A crank drive stands on a small table above a base plate, and four of these hold it up. The facing sides of table and plate are 330 mm apart, and each has a pilot bore of 25.05 mm, 2 mm deep, with an M10 clearance hole behind it. The crank overhangs at the front, so a 1,960 N press pulls each front support with about 1.6 kN; at the longest stroke the crank also pushes each one sideways with up to 270 N, reversing 100 times a minute. Nothing slides on them. The machine works indoors, and 160 are made a year.

Sideways force governs here. Held square at both ends, a post bends with 270 N x 330 / 2 = 45 N m. A 25 mm round bar has a section modulus of 1,534 mm³, so that is 29 MPa, low enough for a load that reverses on every stroke. The pull of 1.6 kN adds about 28 MPa in an M10 screw.

As nothing runs on the surface, hardened shafting would be wasted. Bright C45 bar is sawn to 335 mm and chrome plated against rust; grinding the ends brings it to 334 mm, which is the gap plus both pilots.

The square ends matter more than the diameter, because they are what holds the post upright when its screws are tight. Both are ground, then tapped M10, 26 mm deep. A 0.5 mm chamfer starts each end in its pilot.

The model, in build123d:

```python
"""Table post."""

from build123d import *

PLATE_T = 20
PILOT = 2
BOTTOM_Z = 973
BIG_SERVO = dict(side=100, flange=10, pcd=115, m=8, pilot=95, shaft=19, key=6, out=40, corner=29)
CRANK_GEAR = dict(centres=63, half=72, past=39, thick=51, spigot=80, step=4, face=90, bore=25, key=8, hub=45, worm=17, pcd=95, m=8, ratio=20, motor=BIG_SERVO)
CRANK_Z = 1415
TABLE_T, TABLE_POST_D = PLATE_T, 25
TABLE_TOP = CRANK_Z - CRANK_GEAR["half"]
PITCH = {3: 0.5, 4: 0.7, 5: 0.8, 6: 1, 8: 1.25, 10: 1.5, 12: 1.75}
TAP_DRILL = {3: 2.5, 4: 3.3, 5: 4.2, 6: 5, 8: 6.8, 10: 8.5, 12: 10.2}
LEAD_IN = 0.5
RIGHT = (1, 0, 0)
REAR = (0, 1, 0)
UP = (0, 0, 1)
DOWN = (0, 0, -1)
HIGH = (Align.CENTER, Align.CENTER, Align.MAX)


def spot(x, y, z, way=UP, across=None):
    """A place whose z points that way and whose x points across."""
    return Location(Plane((x, y, z), across or (REAR if abs(way[0]) == 1 else RIGHT), way))


def drill(spots, d, depth):
    with Locations(*spots):
        Cylinder(d / 2, depth, align=HIGH, mode=Mode.SUBTRACT)


def tap(spots, m, depth):
    """A blind thread, drilled two pitches deeper."""
    drill(spots, m, depth)
    drill(spots, TAP_DRILL[m], depth + 2 * PITCH[m])


def outline(points, radius=0, plane=Plane.XY):
    with BuildSketch(plane) as sketch:
        Polygon(*points, align=None)
        if radius:
            fillet(sketch.vertices(), radius)
    return sketch.sketch


def turned(profile):
    """Revolves (diameter, z) corners about z."""
    revolve(outline([(d / 2, z) for d, z in profile], plane=Plane.XZ), Axis.Z)


def pin(d, length, edge=LEAD_IN):
    return [(0, 0), (d - 2 * edge, 0), (d, edge), (d, length - edge), (d - 2 * edge, length), (0, length)]


TABLE_POST_L = TABLE_TOP - TABLE_T - BOTTOM_Z - PLATE_T + 2 * PILOT
ROD_THREAD = 26


def tapped_rod(d, length, m):
    turned(pin(d, length))
    tap([spot(0, 0, 0, DOWN), spot(0, 0, length)], m, ROD_THREAD)


with BuildPart() as post:
    tapped_rod(TABLE_POST_D, TABLE_POST_L, 10)

result = post.part
```
